- Covers the outer half of a prosthetic elbow's gear housing as part of a ball, against fingers, cloth and splashes.
- Datum: the elbow axis is z, with z = 0 in the joint's mid-plane; -x points up the arm, +y forward.
- Gear housing inside: 51.7 mm across up to z = 17, then a 30 mm collar up to z = 21. It continues toward -x through the cover.
- The other half meets this one at z = 0. A neck cover with a spherical inside of 34.1 mm radius is bonded over both. It has a 6.6 mm hole round the line of the screw named below.
- A shield of 34 mm outside radius turns with the forearm from z = 22.25 outward.
- The turntable hub's flat foot lies at x = -26. A 2.2 mm self-tapping screw comes through it at y = -25, z = 4.5 and ends at x = -19.
- The upper arm's lamination ring turns about the line y = -6, z = 0. Its foot, 68 mm outside and 63 mm inside, lies at x = -20.
- Loads are knocks and a gripping hand. 60 a year.

The outside has to run on into the shield, so it is a sphere of 34 mm radius that ends at z = 22, 0.25 mm short of the moving part. Sintering holds only about ±0.3 mm, which can use up that gap, so before painting the flat end is tried against the shield and rubbed down until a 0.2 mm feeler passes all round. Paint then takes about 0.05 mm on each face. The housing's outer corner lies √(25.85² + 17²) = 30.9 mm from the centre. A 1.8 mm wall leaves 1.3 mm of air there.

The flat end is 1.4 mm thick, with a 31 mm hole round the 30 mm collar. Toward the upper arm a flat deck closes the ball at x = -19.6, 0.4 mm short of the lamination ring's foot, which turns over its front edge. Sintering can leave only 0.1 mm of that, so before painting the deck is rubbed down there until it lies at least 6.3 mm below the top of the screw's post; the ring's foot lies 6 mm below it. Its window lets the housing through.

One screw is enough, since the bonded neck binds the halves. Its 6 mm post stands up from the deck to x = -26, so the hub's foot bears on it, and the 1.75 mm hole gives the screw 7 mm of thread.

Laser-sintered PA12 makes sphere, deck and post in one piece without a mould, which 60 a year wouldn't repay. It is painted.

CAD program (build123d, mm):

```python
"""Outer ball half."""

import math
from build123d import *

ELBOW_FORWARD = 6  # of the turntable's axis
RING_FOOT = 20
CORE_TOP = 26
HUB_CABLE = (-15.5, 11)
BALL_R = 34
BALL_WALL = 1.8
BALL_FLAT = 22
BALL_SCREWS = [(-19, -4.5), (-19, 4.5)]  # in the ring's frame
MAIN_BEARING_Z = (16, 21)
CABLE_ENTRY = -105
CORD_Z = -1.5
ADD, CUT, KEEP = Mode.ADD, Mode.SUBTRACT, Mode.INTERSECT
X = Vector(1, 0, 0)
Y = Vector(0, 1, 0)


def polar(r, angle, centre=(0, 0)):
    return centre[0] + r * math.cos(math.radians(angle)), centre[1] + r * math.sin(math.radians(angle))


def outline(*corners):
    """A sketch through corners (x, y), or (x, y, radius) where they are rounded."""
    with BuildSketch(mode=Mode.PRIVATE) as sketch:
        Polygon(*[c[:2] for c in corners], align=None)
        for c in corners:
            if len(c) > 2:
                fillet(sketch.vertices().sort_by_distance((*c[:2], 0))[0], c[2])
    return sketch.sketch


def oblong(x0, x1, y0, y1, *radius):
    return outline((x0, y0, *radius), (x1, y0, *radius), (x1, y1, *radius), (x0, y1, *radius))


def pad(sketch, start, end, plane=Plane.XY, mode=ADD):
    """Extrudes a sketch between two distances from a plane."""
    return extrude(plane.offset(start) * sketch, amount=end - start, dir=plane.z_dir, mode=mode)


def cut(sketch, start, end, plane=Plane.XY):
    pad(sketch, start, end, plane, CUT)


def bosses(points, d, start, end, plane=Plane.XY, mode=ADD):
    with BuildSketch(mode=Mode.PRIVATE) as sketch:
        with Locations(*points):
            Circle(d / 2)
    return pad(sketch.sketch, start, end, plane, mode)


def holes(points, d, start, end, plane=Plane.XY):
    bosses(points, d, start, end, plane, CUT)


def along(at, way, x_dir=None):
    """The place of a round piece whose z points along way."""
    return Location(Plane(origin=at, x_dir=x_dir, z_dir=way))


CENTRE = [(0, 0)]
RING_IN_BALL = along((0, -ELBOW_FORWARD, 0), -X, Y)


def ball_body(inset):
    """The sphere about the elbow's axis, between the two shields and under the ring."""
    flat = BALL_FLAT - min(inset, 1.4)
    with BuildPart(mode=Mode.PRIVATE) as part:
        Sphere(BALL_R - inset, rotation=(0, 0, 180))
        pad(oblong(DECK_X + inset, 50, -50, 50), -flat, flat, mode=KEEP)
    return part.part


DECK_X, CORD_SLOT = 0.4 - RING_FOOT, (-44, 28, 100)
CABLE_PORT = along((*polar(21.3, CABLE_ENTRY), 0.7 - BALL_FLAT), (*polar(-1, CABLE_ENTRY), -1.1))
side = 1

span = lambda a, b: sorted((side * a, side * b))
screw = [BALL_SCREWS[side < 0]]
with BuildPart() as part:
    add(ball_body(0))
    cut(oblong(-50, 50, -50, 50), *span(-40, 0.05))
    add(ball_body(BALL_WALL), mode=CUT)
    cut(oblong(-20.5, 19, -19.5, 19.5, 2), -22, -17, Plane.YZ)  # the core passes through the deck
    bosses(screw, 6, RING_FOOT - 5, CORE_TOP, Plane(RING_IN_BALL))
    holes(screw, 1.75, RING_FOOT - 5, CORE_TOP, Plane(RING_IN_BALL))
    holes(CENTRE, 31 if side > 0 else 27, *span(19, BALL_FLAT))
    if side < 0:  # only on the other half
        holes(CENTRE, 36.6, *span(19, MAIN_BEARING_Z[1] + 0.15))  # the angle sensor reads the pole ring through this wall
        holes([HUB_CABLE], 5.4, RING_FOOT - 4, RING_FOOT, Plane(RING_IN_BALL))
        holes(CENTRE, 3, -3, 3, Plane(CABLE_PORT))
        cut(outline((0, 0), *[polar(70, a) for a in CORD_SLOT]), CORD_Z - 1.5, 0)  # the balancer cord's slot

result = part.part
```
